At the nose of a simulator's deck, two legs push on a thick plate. Four upright brackets carry that force to the ribs and the top skin. Design the bracket. Measure x inward from the rib's upright face and z from the plate's top.

- Rib: three M8 screws through its 3 mm web at z = 37, 87 and 137.
- The rib's top flange is 3 mm thick, reaches to x = 33 and lies right under the top skin.
- Top skin: underside at z = 174, 5 mm thick, with M8 screws from above at x = 55 and 87.
- Thick plate: begins at x = 39. M8 screws from below at x = 55 and 117 stand 15 mm out of it.
- The legs push up to 18 kN in all, 4.5 kN per bracket, up or down.
- No nuts can be reached once the deck is closed.
- 120 a year.

Three faces have to be bolted and no nut can be held, so the threads go into the bracket's own edges. That sets its thickness: 15 mm of 6061 leaves 3.5 mm on each side of an M8. The seven threads are 19 mm deep, enough for screws that enter by 15 to 17 mm.

It is 174 mm high, to fill the space between plate and skin. The foot is 137 mm long and the top ends at 105 mm, so both rows of screws are covered. A notch 39 × 12 mm lets the rib's flange pass, with 6 mm to spare at its edge.

The load acts about 86 mm from the rib: 4.5 kN × 86 = 387 N m. If the rib's outer screws, 100 mm apart, took it all, each would see 3.9 kN. A 60 mm hole at mid height leaves 114 × 15 mm of section. The outline is laser-cut, and the edges are drilled and tapped in a jig.

The part in CadQuery (millimetres):

```python
"""Nose web. Its notch passes under the long rib's flange. Here z = 0 lies at mid height, 87 above the thick plate's top."""

import math
import cadquery as cq

CLEVIS_H = 75
PITCH = {3: 0.5, 4: 0.7, 5: 0.8, 6: 1, 8: 1.25, 10: 1.5, 12: 1.75, 16: 2}
TAP_DRILL = {3: 2.5, 4: 3.3, 5: 4.2, 6: 5, 8: 6.8, 10: 8.5, 12: 10.2, 16: 14}
DRILL_POINT = 140
EDGE_TAP = 19
SKIN_T = 5
DECK_TOP = 279
FLOOR, CEILING = CLEVIS_H + SKIN_T, DECK_TOP - SKIN_T
PAD_T = 20
PAD_TOP = FLOOR + PAD_T
OUTRIGGER_T = 15
OUTRIGGER_TIP = 30
OUTRIGGER_ROOT = (-50, 0, 50)
NOSE_WEB_EDGES = (137, 105)
NOSE_WEB_NOTCH = (39, 12)
NOSE_WEB_SCREWS, NOSE_WEB_HOLE = ((55, 117), (55, 87)), (70, 60)  # in the foot and in the top, from the rib


def point_of(d):
    return d / 2 / math.tan(math.radians(DRILL_POINT / 2))


def tap_drill_depth(d, depth):
    return depth + 3 * PITCH[d]


def tapped(d, depth):
    """A blind tapped hole down from z = 0, with the tap drill's run-on."""
    core, end = TAP_DRILL[d], -tap_drill_depth(d, depth)
    return (
        cq.Workplane("XZ")
        .polyline([(0, end - point_of(core)), (core / 2, end), (core / 2, -depth), (d / 2, -depth), (d / 2, 0), (0, 0)])
        .close()
        .revolve(360, (0, 0, 0), (0, 1, 0))
    )


OUTRIGGER_H = CEILING - PAD_TOP

NOSE_WEB_TAPS = [
    *[cq.Location((x, 0, -OUTRIGGER_H / 2), (1, 0, 0), 180) for x in NOSE_WEB_SCREWS[0]],
    *[cq.Location((x, 0, OUTRIGGER_H / 2)) for x in NOSE_WEB_SCREWS[1]],
    *[cq.Location((0, 0, z), (0, 1, 0), -90) for z in OUTRIGGER_ROOT],
]

(foot, top), (wide, deep), (at, d), half = NOSE_WEB_EDGES, NOSE_WEB_NOTCH, NOSE_WEB_HOLE, OUTRIGGER_H / 2
web = (
    cq.Workplane("XZ")
    .polyline([(0, -half), (foot, -half), (foot, OUTRIGGER_TIP - half), (top, half), (wide, half), (wide, half - deep), (0, half - deep)])
    .close()
    .extrude(OUTRIGGER_T / 2, both=True)
    .edges("|Y")
    .fillet(4)
)
web = web.cut(cq.Workplane("XZ").moveTo(at, 0).circle(d / 2).extrude(OUTRIGGER_T, both=True))

tap = tapped(8, EDGE_TAP).val()
for place in NOSE_WEB_TAPS:
    web = web.cut(cq.Workplane(obj=tap.moved(place)))

result = web
```
